A gas spring that lifts an antechamber door swings on a ball stud, and this piece holds the stud out in front of an arm of 304 stainless steel. The arm is 20 mm thick and has an 8 mm through hole. The ball's centre must be 34.3 mm in front of the arm's face; the bought stud has an M5 thread 10 mm long and holds its ball 9 mm above its seat. The spring pushes sideways on the ball with 250 N, at every opening of the door. The piece never has to come off, and 200 are needed a year.

Taking the stud's 9 mm from 34.3 leaves a post 25.3 mm long. It is turned from 304, which welds to the arm without trouble.

The side load acts 34.3 mm from the arm, so the foot sees 250 x 34.3 = 8.6 N m. A 12 mm diameter brings that to 51 MPa. The 7.9 mm spigot alone would see about 177, so the 12 mm body shoulders on the arm's face, where the weld can carry the bending. The spigot is 20 mm long, as deep as the hole, and keeps the post upright while it is welded. The M5 thread is 12 mm deep for the stud's 10, drilled to 13.6 so that the tap has room to run out.

CAD program (build123d, mm):

```python
"""Standoff."""

from build123d import *

ON_BASE = (Align.CENTER, Align.CENTER, Align.MIN)
BAR = 30
BAR_Z = 29.3
TAIL_T = 16
WELD_PLAY = 0.1
BLOCK_T = 20
STANDOFF_D = 12
STANDOFF_SPIGOT = 8
BALL_STAND = 9
BALL_THREAD = 5
STANDOFF_TAP = 12
BALL_Z = BAR_Z + BAR - TAIL_T - BALL_STAND
STANDOFF_L = BALL_Z - BALL_STAND


def stack(steps, z=0):
    """Adds round steps (diameter, length), one on the other."""
    for d, length in steps:
        with Locations((0, 0, z)):
            Cylinder(d / 2, length, align=ON_BASE)
        z += length


def bore(d, start, end, places=((0, 0),)):
    """Cuts holes along Z."""
    with Locations(*[(x, y, (start + end) / 2) for x, y, *_ in places]):
        Cylinder(d / 2, abs(end - start), mode=Mode.SUBTRACT)


def tapped(d, pitch, top, depth, places=((0, 0),)):
    """Cuts blind threads, drilled two pitches deeper."""
    bore(d, top, top - depth, places)
    bore(round(d - pitch, 1), top, top - depth - 2 * pitch, places)


with BuildPart() as standoff:
    stack([(STANDOFF_SPIGOT - WELD_PLAY, BLOCK_T), (STANDOFF_D, STANDOFF_L)], -BLOCK_T)
    tapped(BALL_THREAD, 0.8, STANDOFF_L, STANDOFF_TAP)

result = standoff.part
```
